A camera cradle tilts between a motor on one side and a plain bearing point on the other. Your part is the journal on the plain side. It is fixed to the cradle and turns in a ball bearing in the yoke arm.

Distances run outward from the cradle side's outer face.
- The cradle side is 6 mm thick, with an M6 thread right through.
- The bearing, 8 x 16 x 5 mm, lies from 6 to 11 mm. Its inner ring is 10.6 mm across, its outer ring starts at 11 mm.
- The yoke arm has a 13 mm hole below the bearing.

The motor side alone locates the cradle sideways, so this side must float. The part goes in last, from outside. It carries 12 N in a 2.5 g jolt, outdoors. Quantity: 500 a year.

Because the cradle must float sideways, the bearing may not be clamped. I make the journal 7.98 mm, a sliding fit in the ring, and let it run to 11.6 mm, so the head stays 0.6 mm off the bearing.

The pin screws into the cradle side until its shoulder seats on the outer face. Medium thread lock keeps tilting and jolts from working it loose. An undercut of 4.6 mm behind the M6 thread lets it seat fully. That is the weakest section: 12 N at 8.5 mm from the face gives 102 / 9.6 = 11 MPa.

The head is 10.4 mm across. It stops the yoke arm from working off the journal, yet stays inside the inner ring's 10.6 mm and so never rubs on the outer one. A 1.5 mm slot drives it from outside.

Stainless 303 turns cleanly and needs no coating on the journal. The shape is turned and threaded from bar, then slotted.

The model, in OpenSCAD:

```openscad
// Idler pin. z runs outward from the bearing's outer face; the cradle side's outer face is at z = -11.

$fn = 96;
eps = 0.01;

idler_pin = [[2.4, -17.5], [3, -16.9], [3, -12.6], [2.3, -12.6], [2.3, -11], [3.8, -11], [3.99, -10.7], [3.99, 0.6], [5.2, 0.6], [5.2, 2.5]];  // M6, and a journal that floats in the 688 bearing
bottom = idler_pin[0][1];
top = idler_pin[len(idler_pin) - 1][1];

slot_width = 1.5;
slot_depth = 1.2;

// A turned piece, from the half section of its outside.
module turned(outside) {
    rotate_extrude()
        polygon(concat(outside, [[0, top], [0, bottom]]));
}

difference() {
    turned(idler_pin);
    translate([-6, -slot_width / 2, top - slot_depth])  // driver slot
        cube([12, slot_width, slot_depth + eps]);
}
```
